Two identical arms, one turned over, cross on a bolt to form a stone clamp. Design the arm: 4,000 a year, outdoors, in a clamp that one person carries.

Datum: middle centre-bolt position; x toward the tail, y up.

- Centre bolt, 18 mm shoulder, at (0, 0), (-43, -4.5) or (39, 6).
- Link bolt, 14 mm shoulder, at (191, 59) or (159, 42).
- Pad screw at (-118.5, -144), carried by plates welded to both faces of the leg, which ends at y = -180. A 10 mm lug swings between them and stops on the leg's inner edge, which runs through (-143, -180) and (-120, -35).
- Two 10 mm round stays are welded under the arm near x = -81 and x = 28.
- Worst load at the pad screw in correct use: 4.23 kN in -x with 2.97 kN in -y.
- Worst moment about the centre bolt: 381 N·m.

The top of the leg sees 4.23 kN x 109 mm plus 2.97 kN x 25 mm, or 535 N·m. With 12 mm plate, 47 mm wide there, bending is 121 MPa. S355 carries that and welds readily. The 12 mm also leaves the 10 mm lug room between plates laid on the two faces.

Everything lies in one plane, so the arm is a flat laser-cut outline that works either way up, with its holes cut in the same pass. The leg tapers to 32 mm at the foot. At the centre holes the arm is about 55 mm deep; less an 18.5 mm hole, 381 N·m gives some 64 MPa.

The holes are 0.5 mm over their bolts. The tail ends in a 20 mm radius, leaving at least 12 mm round the outer link hole. The inner corner has an 8 mm radius and is the weak spot: I estimate twice the nominal stress there, so it needs a proof test.

The part in CadQuery (millimetres):

```python
"""Arm."""

from math import cos, radians, sin, sqrt
import cadquery as cq


def polar(length, angle):
    return cq.Vector(length * cos(radians(angle)), length * sin(radians(angle)))


ARM_T = 12  # plate bought within 0.3, which the centre bolt's end play takes up
TIP, TIP_R = cq.Vector(193.5, 60), 20
BACK_R, BACK_SLOPE = 600, 25  # upper edge, and its slope at the tip
BELLY_R, BELLY_SLOPE = 570, 30.5  # lower edge
SHOULDER_X, SHOULDER_R = -163.5, 30
THROAT_X, THROAT_R = -120, 8
FOOT_Y, HEEL_X, HEEL_R, TOE_X = -180, -175, 18, -143
PIVOT_D, PIVOT_HOLES = 18.5, [(-43, -4.5), (0, 0), (39, 6)]
LINK_HOLE_D, LINK_PIN, INNER_LINK_PIN = 14.5, (191, 59), (159, 42)
BACK_CENTRE = TIP + polar(BACK_R + TIP_R, 90 + BACK_SLOPE)
BELLY_CENTRE = TIP + polar(BELLY_R - TIP_R, 90 + BELLY_SLOPE)


def on_edge(centre, radius, x):
    """The point of the arm's upper or lower edge at x."""
    return cq.Vector(x, centre.y - sqrt(radius**2 - (x - centre.x) ** 2))


shoulder, throat = on_edge(BACK_CENTRE, BACK_R, SHOULDER_X), on_edge(BELLY_CENTRE, BELLY_R, THROAT_X)
heel, toe = cq.Vector(HEEL_X, FOOT_Y), cq.Vector(TOE_X, FOOT_Y)
under, over = TIP + polar(TIP_R, BELLY_SLOPE - 90), TIP + polar(TIP_R, BACK_SLOPE + 90)

arm = (
    cq.Workplane("XY")
    .moveTo(shoulder.x, shoulder.y)
    .lineTo(heel.x, heel.y)
    .lineTo(toe.x, toe.y)
    .lineTo(throat.x, throat.y)
    .threePointArc(on_edge(BELLY_CENTRE, BELLY_R, (throat.x + under.x) / 2), under)
    .threePointArc(TIP + polar(TIP_R, (BELLY_SLOPE + BACK_SLOPE) / 2), over)
    .threePointArc(on_edge(BACK_CENTRE, BACK_R, (over.x + shoulder.x) / 2), shoulder)
    .close()
    .extrude(ARM_T / 2, both=True)
)
for corner, radius in (shoulder, SHOULDER_R), (heel, HEEL_R), (throat, THROAT_R):
    arm = arm.edges("|Z").edges(cq.selectors.NearestToPointSelector(corner.toTuple())).fillet(radius)

arm = (
    arm.faces(">Z")
    .workplane(origin=(0, 0, 0))
    .pushPoints(PIVOT_HOLES)
    .hole(PIVOT_D)
    .faces(">Z")
    .workplane(origin=(0, 0, 0))
    .pushPoints([LINK_PIN, INNER_LINK_PIN])
    .hole(LINK_HOLE_D)
)

result = arm
```
